Two depth cameras look out of the front of a serving robot, one for table edges and one for the floor. This bracket holds both at their angles.

- Datum: the floor plate's top, midway between two M4 threads that lie 90 mm apart across the robot.
- Both lenses are 52 mm ahead of the datum and 50 mm up, 45 mm to the left and right.
- The left camera looks 38 degrees up, the right one 15 degrees down.
- Each camera is 26 mm deep, 80 wide and 20 high, and weighs 55 g. It has two M3 threads in low bosses on its top, 20 mm apart, 19 mm behind its front. The bosses end 12 mm above the lens axis.
- A deck crosses overhead, 83 mm above the plate; its legs leave 198 mm between them.
- Sills and floor joints shake it.
- 2,000 a year.

The cameras weigh next to nothing, so what counts is the angle. I let the bends set it: each camera hangs under a tab folded to its own tilt, with nothing to adjust. One piece of 2 mm DC01 sheet, laser cut, bent and powder coated, does it without tooling.

A foot 27 mm long and 124 mm wide takes the two M4 screws. It turns up into a common web 20 mm high. From there two separate strips, each 34 mm wide, go on to the height that their camera needs: the one that looks up bends over at about 38 mm, the one that looks down at about 73 mm, still under the deck. Standing apart, the strips can be bent to different angles.

The tabs end 7 mm beyond the M3 holes. The foot points rearward, away from the cameras, so its screws are reached from above while the deck is off.

The model, in build123d:

```python
"""Camera bracket. Stands on z = 0; each camera hangs under a tab that is bent to its tilt.

Forward is -x and left is -y; the brief's datum lies at x = -170. CAMERA_Z and FLOOR_Z count from the ground."""

import math
from build123d import *

CLEAR = {3: 3.4, 4: 4.5, 5: 5.5, 6: 6.6, 10: 10.5}  # ISO 273 clearance holes
CAMERA_Y, CAMERA_Z, CAMERA_X = 45, 152, -222
CAMERA_TILTS = (38, -15)  # one looks up at table edges, one down at the floor
PLATE_T = 6
FLOOR_Z = 96
FLOOR_TOP = FLOOR_Z + PLATE_T
SHEET = 2
CAMERA, CAMERA_TAPS = (26, 80, 20), [(19, -10), (19, 10)]
STAND_X, STAND_FOOT, STAND_WEB, STAND_TAB_W, STAND_SCREW_X = -186, 26, 20, 34, -170  # the cameras' bracket
SIDES = (-1, 1)


def tan(degrees):
    return math.tan(math.radians(degrees))


def peg(point, way, d, length, draft=0.0):
    """A boss or a core pin; with draft it grows along its way."""
    plane = Plane(origin=point, z_dir=way)
    return Solid.make_cone(d / 2, d / 2 + length * tan(draft), length, plane) if draft else Solid.make_cylinder(d / 2, length, plane)


def prism(plane, points, length, rounds=(), taper=0):
    """A polygon drawn out along the plane's normal; rounds: (corner, radius)."""
    with BuildPart() as part:
        with BuildSketch(plane) as outline:
            with BuildLine():
                Polyline(*points, close=True)
            make_face()
            for k, radius in rounds:
                fillet(outline.vertices().sort_by_distance((*points[k], 0))[0], radius)
        extrude(amount=length, dir=plane.z_dir, taper=taper)
    return part.part


STAND_SCREWS = [(STAND_SCREW_X, s * CAMERA_Y) for s in SIDES]


def folded(plane, line, width, t=SHEET):
    """Sheet bent along a middle line, at an inside radius of one thickness; it lies half its width to each side of the plane."""
    ways = [(Vector(b) - Vector(a)).normalized() for a, b in zip(line, line[1:])]
    normals = [Vector(-w.Y, w.X) for w in ways]
    mitres = [normals[0], *((a + b) / (1 + a.dot(b)) for a, b in zip(normals, normals[1:])), normals[-1]]
    left, right = ([tuple(Vector(p) + m * (s * t / 2))[:2] for p, m in zip(line, mitres)] for s in (1, -1))
    turns = [a.cross(b).Z > 0 for a, b in zip(ways, ways[1:])]
    rounds = [(k, t if turn else 2 * t) for k, turn in enumerate(turns, 1)] + [(2 * len(line) - 1 - k, 2 * t if turn else t) for k, turn in enumerate(turns, 1)]
    return prism(plane.offset(-width / 2), left + right[::-1], width, rounds)


def upright_holes(spots, d, z0, z1):
    return [peg((x, y, z0 - 1), (0, 0, 1), d, z1 - z0 + 2) for x, y in spots]


CAMERA_DROP = CAMERA[2] / 2 + 2  # from its mounting face to its lenses
CAMERAS = [Pos(CAMERA_X, s * CAMERA_Y, CAMERA_Z) * Rot(0, tilt, 0) * Pos(0, 0, CAMERA_DROP) for s, tilt in zip(SIDES, CAMERA_TILTS)]

t = SHEET / 2
foot = [(STAND_X + STAND_FOOT, t), (STAND_X, t), (STAND_X, STAND_WEB)]
with BuildPart() as part:
    add(folded(Plane.XZ, foot, 2 * CAMERA_Y + STAND_TAB_W))
    for camera, tilt in zip(CAMERAS, CAMERA_TILTS):
        seat = Pos(0, 0, -FLOOR_TOP) * camera
        tip = (seat * Pos(CAMERA_TAPS[0][0] - 7, 0, t)).position
        add(folded(Plane.XZ.offset(-tip.Y), [foot[-1], (STAND_X, tip.Z - (STAND_X - tip.X) * tan(tilt)), (tip.X, tip.Z)], STAND_TAB_W))
        add([seat * hole for hole in upright_holes(CAMERA_TAPS, CLEAR[3], 0, SHEET)], mode=Mode.SUBTRACT)
    add(upright_holes(STAND_SCREWS, CLEAR[4], 0, SHEET), mode=Mode.SUBTRACT)

result = part.part
```
